This part carries a thin ball bearing on a servo shaft and springs it oval. Heights count from the shaft spacer's face; a 20 mm end washer clamps at 14.5 mm.

- Shaft: 14 mm, key 5 × 5 to DIN 6885.
- Bearing inner ring: bore 45.2 ± 0.0055 mm while round, section 9.2 mm², faces at 7.65 and 14.0. Fitted, its bore must stand 0.265 mm out on the key's axis and 0.265 in across it. Stretch its mean diameter by 0.03 mm to set the running play.
- Loose ball cage: underside at 6.43, radii 25.2 to 28.0. Stop it about 0.3 mm lower. Clear the outer ring, radius 28.8 at its narrowest.
- Puller: four M5 screws on a 32 mm circle from the washer end, one in line with the key.

Loads: 5 Nm, 320 N thrust on the ring either way. Grease, 0 to 80 °C. 4,000 a year.

The inner ring sets the oval: 45.23 mm mean, plus and minus 0.53, gives axes of 45.76 and 44.70 mm. With the cam within 0.008 mm, the loosest fit is 0.016 mm. At 0.1 friction it grips with 2π × 74 MPa × 9.2 mm² × 0.1 = 430 N, above the 320 N thrust. A 47.5 mm shoulder takes thrust the other way.

No ball runs on this part, so 42CrMo4 bar at 30 HRC is hard enough and nothing is quenched after cutting. It is turned; the oval is then milled in the same clamping as the finished bore. A relief 1 mm wide above the shoulder gives the cutter its run-out.

The lobes are larger than the round ring, so a 0.7 mm lead-in at 30 degrees starts them. A 54 × 1 mm flange with its face at 6.15 stops the cage and clears the outer ring by 1.8 mm. The 22 mm hub leaves 1.7 mm over the keyway.

CAD program (FreeCAD, mm):

```python
"""Cam."""

import math
import FreeCAD as App
import Part
from FreeCAD import Vector

RATIO, FLEXSPLINE_D = 120, 63.5
WAVE = round(FLEXSPLINE_D / (2 * RATIO), 3)
BEARING_BORE = 45.2
INNER_W = 6.35
INTERFERENCE = 0.03  # of the cam in the inner ring; it holds the thrust away from the shoulder
CAM_R = (BEARING_BORE + INTERFERENCE) / 2
MAJOR_R, MINOR_R = CAM_R + WAVE, CAM_R - WAVE
LEAD_L, LEAD_ANGLE = 0.7, 30  # the lobes enter the round bearing on this slope and spring it oval
SHOULDER_D, SHOULDER_T = 47.5, 1.5  # seats the inner ring and takes thrust one way
FLANGE_D, FLANGE_T = 54, 1  # keeps the cage in the bearing
RELIEF_D, RELIEF_W = 44, 1  # run-out for the cutter
HUB_D, HUB_L, BOSS_H, EDGE_BREAK = 22, 14.5, 0.5, 0.2  # the motor shaft's spacer and end washer clamp the hub by its ends
SHAFT_D, SHAFT_CHAMFER = 14, 0.4  # H7, for the motor shaft
KEY_W, KEY_DEPTH = 5, 2.3  # DIN 6885 keyway, JS9
HOLES, HOLE_CIRCLE, THREAD_D, SINK_D = 4, 32, 5, 5.2  # ISO M5
FACE_Z = HUB_L - BOSS_H
SEAT_Z = FACE_Z - INNER_W
FLANGE_Z = SEAT_Z - SHOULDER_T
BACK_Z = FLANGE_Z - FLANGE_T


def circles(shape):
    return [e for e in shape.Edges if isinstance(e.Curve, Part.Circle)]


def ellipse(inset, z):
    curve = Part.Ellipse(Vector(0, 0, z), MAJOR_R - inset, MINOR_R - inset)
    return Part.Wire(curve.toShape())


flange = Part.makeCylinder(FLANGE_D / 2, FLANGE_T, Vector(0, 0, BACK_Z))
flange = flange.makeChamfer(EDGE_BREAK, circles(flange))
shoulder = Part.makeCylinder(SHOULDER_D / 2, SHOULDER_T, Vector(0, 0, FLANGE_Z))
relief = Part.makeCylinder(RELIEF_D / 2, RELIEF_W, Vector(0, 0, SEAT_Z))

lobes = Part.Face(ellipse(0, SEAT_Z + RELIEF_W)).extrude(Vector(0, 0, INNER_W - RELIEF_W - LEAD_L))
lead_inset = LEAD_L * math.tan(math.radians(LEAD_ANGLE))
lead = Part.makeLoft([ellipse(0, FACE_Z - LEAD_L), ellipse(lead_inset, FACE_Z)], True, True)

# the boss goes on underneath as a hub of the same diameter
hub = Part.makeCylinder(HUB_D / 2, HUB_L)
hub = hub.makeChamfer(EDGE_BREAK, circles(hub))

cam = flange.multiFuse([shoulder, relief, lobes, lead, hub]).removeSplitter()
cam = cam.cut(Part.makeCylinder(SHAFT_D / 2, HUB_L)).removeSplitter()
bore_edges = [e for e in circles(cam) if abs(e.Curve.Radius - SHAFT_D / 2) < 1e-4]
cam = cam.makeChamfer(SHAFT_CHAMFER, bore_edges)

keyway = Part.makeBox(SHAFT_D / 2 + KEY_DEPTH, KEY_W, HUB_L, Vector(0, -KEY_W / 2, 0))
cam = cam.cut(keyway)

sink_h = (SINK_D - THREAD_D) / 2  # 90 degree countersink
for i in range(HOLES):
    angle = math.radians(i * 360 / HOLES)
    x, y = HOLE_CIRCLE / 2 * math.cos(angle), HOLE_CIRCLE / 2 * math.sin(angle)
    cam = cam.cut(Part.makeCylinder(THREAD_D / 2, FACE_Z - BACK_Z, Vector(x, y, BACK_Z)))
    cam = cam.cut(Part.makeCone(THREAD_D / 2, SINK_D / 2, sink_h, Vector(x, y, FACE_Z - sink_h)))

result = cam
Part.show(result)
```
